A lead screw in an underwater glider pushes on a fixed bulkhead through a ball thrust bearing of three loose pieces. They need something to keep them together when the engine is handled or the screw is unloaded.

- The bearing is 8 x 22 x 7 mm and lies flat on the bulkhead. Its front washer, 21.8 across, turns with the screw at up to 120 rpm.
- A turning spacer, 15.5 across, presses on that washer from the front.
- A turning collar, 18 across, begins 11 mm from the bulkhead.
- The screw is centred by its motor's own bearings; a second centring would fight them.
- In service the thrust of 270 N points into the bulkhead.
- The bulkhead offers three M3 threads on a 16 mm radius, and a clear circle of 50 mm.
- Dry inside the hull; ten a year.

The thrust goes straight into the bulkhead, so this piece carries none of it and can be a solid PLA print.

It is a cover and not a seat. The pocket is 23.2 across for a 22 mm bearing and leaves 0.6 mm all round, so the motor alone centres the screw. It is 7.25 deep, which leaves 0.25 mm in front of the turning washer.

The opening in front is 17 mm. The 15.5 spacer turns in it with 0.75 mm of room, while the 21.8 washer cannot come out. At 10 mm high, the cover stays 1 mm clear of the collar.

An outside diameter of 40 leaves more than 2 mm of wall on both sides of the three screw holes. It prints with the pocket up, so the pocket's floor and the front face need no support.

The model, in build123d:

```python
"""Bearing retainer. Keeps the thrust bearing together on the bulkhead; the motor's bearings centre the screw.

z = 0 is its front face, and the face at z = 10 lies on the bulkhead.
"""

import math
from build123d import *

M3 = 3.4
LEAD_IN = 0.5
F8_22M = (8, 22, 7)
RETAINER_D, RETAINER_T, RETAINER_SCREW_R, RETAINER_ANGLES = 40, 10, 16, (90, 210, 330)
ON_FACE = (Align.CENTER, Align.CENTER, Align.MIN)
CENTRE = ((0, 0),)


def polar(r, angles):
    return [(r * math.cos(math.radians(a)), r * math.sin(math.radians(a))) for a in angles]


def holes(d, z, depth, spots=CENTRE, lead=0):
    """Holes from the face at z, along -z if depth is negative, with a lead-in at the mouth."""
    with Locations(*[Pos(u, v, z) * Rot(0 if depth > 0 else 180, 0, 0) for u, v in spots]):
        Cylinder(d / 2, abs(depth), align=ON_FACE, mode=Mode.SUBTRACT)
        if lead:
            Cone(d / 2 + lead, d / 2, lead, align=ON_FACE, mode=Mode.SUBTRACT)


with BuildPart() as retainer:
    with BuildSketch():
        Circle(RETAINER_D / 2)
    extrude(amount=RETAINER_T)
    holes(F8_22M[1] + 1.2, RETAINER_T, -F8_22M[2] - 0.25, lead=LEAD_IN)
    holes(F8_22M[1] - 5, 0, RETAINER_T)
    holes(M3, 0, RETAINER_T, polar(RETAINER_SCREW_R, RETAINER_ANGLES))

result = retainer.part
```
